- Job: dark upper shell of a small folding quadcopter, over its electronics and four arm hinges.
- Datum: floor, midway between the rotors, nose at -y; mm.
- Lower shell: meets at z 11.5, half width up to 18.3; 1.4 x 4 screws come up at (0, -33) and (0, 34).
- Hinges at (±19.5, 30.5) and (±21.2, -27.1): hollow posts, bore 3.0, floor at z 8.7, a screw up through each floor.
- Arms: 6.8 wide, top at z 13.9; the rear ones open 22° back of square and fold 105° forward, the front ones 33° forward and 110° back. This part helps to stop them at both ends: 15 N, 20 from the hinge.
- Pale hood on top: three 1.6 pegs at (0, 11) and (±11.5, -19).
- Barometer foam at (-6.9, 0.5), top at z 14.2, to be pressed down by 0.8.
- Switch lever through the +x flank at y -1, travel 2.
- Lights inside must show as two eyes and through the hood.
- 100,000 a year.

Everything on this shell can be drawn straight up or down, so one two-plate mould in black ABS makes it, with 1.0 mm walls.

Over each hinge a 2.8 mm boss reaches down the post to its floor. The screw pulls boss and floor together, and the arm keeps 0.1 mm of play under its collar.

The ends of the arm slots are the stops. The push gives 15 x 20 = 300 N mm, or 65 N at the wall's edge, 4.6 mm from the axis with the arm open. If this shell takes all of it on 1.1 x 2.1 mm, that is 28 MPa; ABS yields at about 42.

A 6.4 mm cup ends at z 13.4, which squeezes the foam by the 0.8 mm asked. Two slots up to 1.8 mm wide in the sunken sills form the eyes, and a window in the roof lights the hood. The hood's pegs pass through 1.8 mm holes in thickened bosses.

The part in FreeCAD (millimetres):

```python
"""Canopy."""

import math

import FreeCAD as App
import Part
from FreeCAD import Vector

MOTOR_SQUARE = 76
ARM_LENGTH = 20  # hinge axis to rotor axis
REAR_SWEEP, FRONT_SWEEP = 22, 33  # open arms, from the cross axis
REAR_FOLD, FRONT_FOLD = 105, 110  # travel toward the flank
SEAM = 11.5  # joint face of both shells, and of each arm and its cover
WALL = 1
DRAFT, PIN_DRAFT = 2, 0.6
LEAD_IN = 0.3
QUARTERS = [(1, 1), (-1, 1), (-1, -1), (1, -1)]
SCREW_L = 4
PILOT_D = 1.1
BOSS_D = 3.1
HULL = (
    (-37.5, 6.8, 4.8, 13.5, 13.8, 4.4, 9.6, 9.4),
    (-35.5, 11.4, 6.9, 16.0, 16.6, 7.0, 7.0, 6.6),
    (-32.5, 14.9, 8.5, 17.9, 18.7, 9.0, 4.6, 4.1),
    (-28.0, 17.3, 9.9, 19.2, 20.2, 10.3, 2.4, 1.8),
    (-20.0, 18.3, 11.2, 20.2, 21.5, 11.0, 0.9, 0.3),
    (-9.0, 18.1, 11.3, 20.4, 22.0, 11.1, 0.5, 0.0),
    (4.0, 17.4, 9.6, 20.3, 22.0, 11.0, 0.5, 0.0),
    (15.0, 16.4, 7.5, 19.7, 21.4, 10.4, 0.9, 0.3),
    (23.0, 15.1, 5.9, 19.0, 20.5, 9.3, 2.0, 1.4),
    (28.5, 13.5, 4.7, 18.3, 19.6, 7.9, 3.6, 3.0),
    (34.0, 10.7, 3.4, 17.3, 18.3, 5.9, 5.6, 5.1),
    (40.0, 6.4, 2.0, 15.7, 16.3, 3.4, 8.0, 7.7),
    (44.5, 2.7, 0.9, 13.9, 14.2, 1.3, 9.9, 9.7),
    (46.0, 1.1, 0.4, 12.8, 13.0, 0.5, 10.6, 10.5),
)
NOSE_Y, TAIL_Y = HULL[0][0], HULL[-1][0]
BELLY_Z = 3.4  # flat of the belly
SHELL_SCREWS = [(0, -33), (0, 34)]
HOOD_PEGS = [(0, 11, 19.6), (-11.5, -19, 17.8), (11.5, -19, 17.8)]  # where their heads bear
PEG_D = 1.6
PEG_PLAY = 0.2
HOOD_WINDOW = [(0, -30), (9, -27), (8.8, -16), (12.6, -14), (3.4, 8)]  # one side; it lets the lights glow through the hood
EYE_SILL_Z = 13.9
EYE_BROW = [(14.1, -29.8), (12.2, -32.4), (7.5, -37.4)]
EYE_OUTSIDE = [(9, -39.5), (18.5, -34), (17.5, -31.6)]
EYE_SLOT, EYE_SLOT_W = [(14.7, -30.3), (13.2, -32.7), (11.3, -34.5)], 1.5  # outer edge of the slot in each sill
SHOULDER_HALF, SHOULDER_TIP, SHOULDER_ROOT = 6.1, 5.4, 12  # from the hinge axis
SHOULDER_FLARE, SHOULDER_R, SHOULDER_CHAMFER = 6, 3.8, 1.1
SHOULDER_H, SHOULDER_WALL = 4, 1.2  # each side of the seam; the floor carries the post, the roof a screw boss
END_PLAY = 0.1
PIN_D = 2.8
THRUST_D = 6.4  # collar over the hinge end of each arm
ARM_W = 6.8
ARM_H = 2.4
ARM_TOP = SEAM + ARM_H
CELL_T = 6
PAD_ROOM = 1
BOARD_T, BOARD_Z = 0.8, BELLY_Z + CELL_T + PAD_ROOM
BOARD_TOP = BOARD_Z + BOARD_T
SENSOR_AT = (-6.9, 0.5)
SENSOR_FOAM = (9, 9.5, 3)
SENSOR_CUP_D, SENSOR_SQUEEZE = 6.4, 0.8  # a cup under the canopy shuts the foam's window; the foam is drawn unsqueezed
AERIAL_Z = 17
SWITCH_W = 3.7
LEVER_X = 2
LEVER_Y = 1.5
SWITCH_TRAVEL = 2
SWITCH_AT = (13.35, -1)
SWITCH_TAB_X = 15.2


def polar(radius, angle):
    return radius * math.cos(math.radians(angle)), radius * math.sin(math.radians(angle))


def heading(side, end):
    """Direction of an open arm."""
    sweep = REAR_SWEEP if end > 0 else -FRONT_SWEEP
    return sweep if side > 0 else 180 - sweep


def fold(side, end):
    """Turn of an arm from open to folded."""
    return -side * end * (REAR_FOLD if end > 0 else FRONT_FOLD)


def rotor_place(side, end):
    turn = App.Rotation(Vector(0, 0, 1), heading(side, end))
    return App.Placement(Vector(side * MOTOR_SQUARE / 2, end * MOTOR_SQUARE / 2, 0), turn)


def hinge_place(side, end):
    return rotor_place(side, end) * App.Placement(Vector(-ARM_LENGTH, 0, 0), App.Rotation())


HINGES = [hinge_place(*q) for q in QUARTERS]


def curve(rows, column):
    """A cubic spline through one column of a table, as a function of the first."""
    xs, vs = [r[0] for r in rows], [r[column] for r in rows]
    steps = [b - a for a, b in zip(xs, xs[1:])]
    rates = [(b - a) / step for a, b, step in zip(vs, vs[1:], steps)]
    slopes = [*rates, rates[-1]]
    for _ in range(20):
        slopes[0], slopes[-1] = 2 * rates[0] - slopes[1], 2 * rates[-1] - slopes[-2]
        for k in range(1, len(steps)):
            before, after = steps[k - 1], steps[k]
            slopes[k] = (after * (3 * rates[k - 1] - slopes[k - 1]) + before * (3 * rates[k] - slopes[k + 1])) / (2 * (before + after))

    def value(x):
        x = min(max(x, xs[0]), xs[-1])
        k = max(i for i in range(len(steps)) if xs[i] <= x)
        step = steps[k]
        t = (x - xs[k]) / step
        return (1 - t) ** 2 * ((1 + 2 * t) * vs[k] + t * step * slopes[k]) + t * t * ((3 - 2 * t) * vs[k + 1] + (t - 1) * step * slopes[k + 1])

    return value


def inside(line, y, inset):
    """The curve that runs parallel to a hull line, so far inside it."""
    return min(line(y + inset * math.sin(t)) - inset * math.cos(t) for t in (math.radians(a) for a in range(-90, 91, 2)))


def hull_section(y, inset):
    """Across the canopy: two facets at the spine and two round flanks, which run on past the seam."""
    half = inside(curve(HULL, 1), y, inset)
    crease_x = inside(curve(HULL, 2), y, 0.45 * inset)
    crease_z = inside(curve(HULL, 3), y, 0.94 * inset)
    spine_z = inside(curve(HULL, 4), y, inset)
    rim_z = SEAM - (0.3 + 0.2 * inset)
    rise, run = crease_z - rim_z, half - crease_x
    ridge = 0.45 * min(max((y + 15) / 30, 0), 1)  # the spine's edge fades toward the nose
    flank = [(half, rim_z), (half - 0.03 * rise, rim_z + 0.52 * rise), (half - 0.3 * run, rim_z + 0.66 * rise), (crease_x, crease_z)]
    facet = [(crease_x, crease_z), (crease_x / 2, spine_z + ridge * (crease_z - spine_z)), (0, spine_z)]
    edges = []
    for side, points in ((1, flank), (1, facet), (-1, facet), (-1, flank)):
        bezier = Part.BezierCurve()
        bezier.setPoles([Vector(side * x, y, z) for x, z in points[::side]])
        edges.append(bezier.toShape())
    edges.append(Part.makeLine(Vector(-half, y, rim_z), Vector(half, y, rim_z)))
    return Part.Wire(edges)


def hull(inset=0.0):
    start, end, count = NOSE_Y + 1.2 * inset, TAIL_Y - 2.3 * inset, 26
    spread = [0.25 * k / count + 0.375 * (1 - math.cos(math.pi * k / count)) for k in range(count + 1)]
    return Part.makeLoft([hull_section(start + (end - start) * s, inset) for s in spread], True, False, False, 8)


def shoulder_plan(z, inset):
    flare = math.tan(math.radians(SHOULDER_FLARE))
    half, tip = SHOULDER_HALF - inset * math.hypot(1, flare), SHOULDER_TIP - inset
    radius = SHOULDER_R - inset
    x = tip - radius  # centre of the rounded corner
    y = half - x * flare - radius * math.hypot(1, flare)
    corner = [polar(radius, a) for a in (0, 45 - SHOULDER_FLARE / 2, 90 - SHOULDER_FLARE)]
    left = [Vector(x + u, y + v, z) for u, v in corner]
    right = [Vector(x + u, -y - v, z) for u, v in corner]
    root = half + SHOULDER_ROOT * flare
    root_left, root_right = Vector(-SHOULDER_ROOT, root, z), Vector(-SHOULDER_ROOT, -root, z)
    return Part.Wire([
        Part.makeLine(root_right, right[2]),
        Part.Arc(right[2], right[1], right[0]).toShape(),
        Part.makeLine(right[0], left[0]),
        Part.Arc(left[0], left[1], left[2]).toShape(),
        Part.makeLine(left[2], root_left),
        Part.makeLine(root_left, root_right),
    ])


def shoulder(inset=0.0):
    """The upper half of a shoulder, about its hinge axis: a drafted wall with a bevelled edge."""
    height, bevel = SHOULDER_H - inset * SHOULDER_WALL / WALL, SHOULDER_CHAMFER - 0.55 * inset
    lean = (height - bevel) * math.tan(math.radians(DRAFT))
    steps = ((0, 0), (height - bevel, lean), (height, lean + bevel))
    return Part.makeLoft([shoulder_plan(SEAM + z, inset + step) for z, step in steps], True, True)


def skin(inset=0.0):
    """The canopy's half of the body with its four shoulders, solid, or the room so far inside it."""
    body = hull(inset).common(Part.makeBox(100, 100, 20, Vector(-50, -50, SEAM)))
    lug = shoulder(inset)
    return body.multiFuse([lug.transformed(hinge.toMatrix()) for hinge in HINGES])


def arm_sweeps():
    """The slots that the arms swing in; their ends are the stops."""
    half, reach = ARM_W / 2, 9
    height = ARM_H + 1.5 * END_PLAY
    slots = []
    for quarter, hinge in zip(QUARTERS, HINGES):
        turn = fold(*quarter)
        way = math.copysign(1, turn)
        swing = App.Rotation(Vector(0, 0, 1), turn)
        folded = [swing.multVec(Vector(x, way * half, 0)) for x in (reach, 0)]
        corners = [Vector(0, -way * half, 0), Vector(reach, -way * half, 0), Vector(reach, way * reach, 0), *folded]
        corners = [hinge.multVec(c + Vector(0, 0, SEAM - height)) for c in corners]
        slots.append(Part.Face(Part.makePolygon([*corners, corners[0]])).extrude(Vector(0, 0, 2 * height)))
    return slots


def eye_cuts(arc, corners, z, height):
    """A prism behind an arc and the corners that close it, for both eyes."""
    arc = [Vector(x, y, z) for x, y in arc]
    rest = Part.makePolygon([arc[-1], *(Vector(x, y, z) for x, y in corners), arc[0]])
    prism = Part.Face(Part.Wire([Part.Arc(*arc).toShape(), *rest.Edges])).extrude(Vector(0, 0, height))
    return [prism, prism.mirror(Vector(0, 0, 0), Vector(1, 0, 0))]


def eye_scoops():
    return eye_cuts(EYE_BROW, EYE_OUTSIDE, EYE_SILL_Z, 8)


def eye_slots():
    dx, dy = polar(EYE_SLOT_W, 140)
    return eye_cuts(EYE_SLOT, [(x + dx, y + dy) for x, y in EYE_SLOT[::-2]], SEAM, EYE_SILL_Z - SEAM)


def lever_notch():
    height = BOARD_TOP + SWITCH_W / 2 + LEVER_Y / 2 + 0.5 - SEAM
    x, y = SWITCH_TAB_X + 2.5, SWITCH_AT[1]
    sections = []
    for z, inset in ((SEAM, 0), (SEAM + height, height * math.tan(math.radians(DRAFT)))):
        a, b = 4 / 2 - inset, (LEVER_X + SWITCH_TRAVEL + 1) / 2 - inset
        corners = [(-a, -b), (a, -b), (a, b), (-a, b), (-a, -b)]
        sections.append(Part.makePolygon([Vector(x + u, y + v, z) for u, v in corners]))
    return Part.makeLoft(sections, True, True)


def hood_window():
    points = HOOD_WINDOW + [(-x, y) for x, y in HOOD_WINDOW[:0:-1]]
    outline = Part.makePolygon([Vector(x, y, AERIAL_Z) for x, y in [*points, points[0]]])
    window = Part.Face(outline).extrude(Vector(0, 0, 7))
    window = window.makeFillet(1.5, [e for e in window.Edges if e.BoundBox.ZLength > 6])
    return window.cut(Part.makeCylinder(SENSOR_CUP_D / 2 + WALL, 7, Vector(*SENSOR_AT, AERIAL_Z)))


def pilot(depth, place):
    """A cored hole for a tapping screw, from its place upward, with its draft."""
    mouth = PILOT_D / 2 + 0.02
    return Part.makeCone(mouth, drafted(mouth, depth), depth, place)


def drafted(radius, height):
    """What is left of a radius after so much height of draft."""
    return radius - height * math.tan(math.radians(PIN_DRAFT))


def make_canopy():
    pin_end = SEAM - SHOULDER_H + SHOULDER_WALL
    pin_l = ARM_TOP + END_PLAY - pin_end - LEAD_IN
    peg_r = (PEG_D + PEG_PLAY) / 2

    # all that hangs under the roof
    fittings = [Part.makeCone(BOSS_D / 2, drafted(BOSS_D / 2, -12), 12, Vector(x, y, SEAM)) for x, y in SHELL_SCREWS]
    fittings += [Part.makeCone(peg_r + WALL, peg_r + WALL + 0.15, 5, Vector(*peg)) for peg in HOOD_PEGS]
    cup_at = Vector(*SENSOR_AT, BOARD_TOP + SENSOR_FOAM[2] - SENSOR_SQUEEZE)
    outer, inner = SENSOR_CUP_D / 2, SENSOR_CUP_D / 2 - 0.9 * WALL
    cup = Part.makeCone(outer, drafted(outer, -10), 10, cup_at)
    fittings.append(cup.cut(Part.makeCone(inner, drafted(inner, 10), 10, cup_at)))
    room = skin(WALL / 2)
    fittings = [fitting.common(room) for fitting in fittings]

    canopy = skin().cut(skin(WALL))
    for tool in (*arm_sweeps(), *eye_scoops(), *eye_slots(), lever_notch()):
        canopy = canopy.cut(tool)
    canopy = canopy.multiFuse(fittings)
    canopy = canopy.cut(hood_window())

    # screw bosses that enter the hinge posts
    bosses, holes = [], []
    for hinge in HINGES:
        foot = hinge.Base + Vector(0, 0, pin_end)
        bosses += [
            Part.makeCone(THRUST_D / 2 - 0.1, THRUST_D / 2, 1, hinge.Base + Vector(0, 0, ARM_TOP + END_PLAY)),
            Part.makeCone(PIN_D / 2 - LEAD_IN, PIN_D / 2, LEAD_IN, foot),
            Part.makeCone(PIN_D / 2, drafted(PIN_D / 2, -pin_l), pin_l, foot + Vector(0, 0, LEAD_IN)),
        ]
        holes.append(pilot(2 * (SHOULDER_H - SHOULDER_WALL), foot))
    canopy = canopy.multiFuse(bosses)

    holes += [pilot(SCREW_L + 1.2, Vector(x, y, SEAM)) for x, y in SHELL_SCREWS]
    holes += [Part.makeCylinder(peg_r, 8, Vector(*peg)) for peg in HOOD_PEGS]
    for hole in holes:
        canopy = canopy.cut(hole)
    return canopy.removeSplitter()


result = make_canopy()
Part.show(result)
```
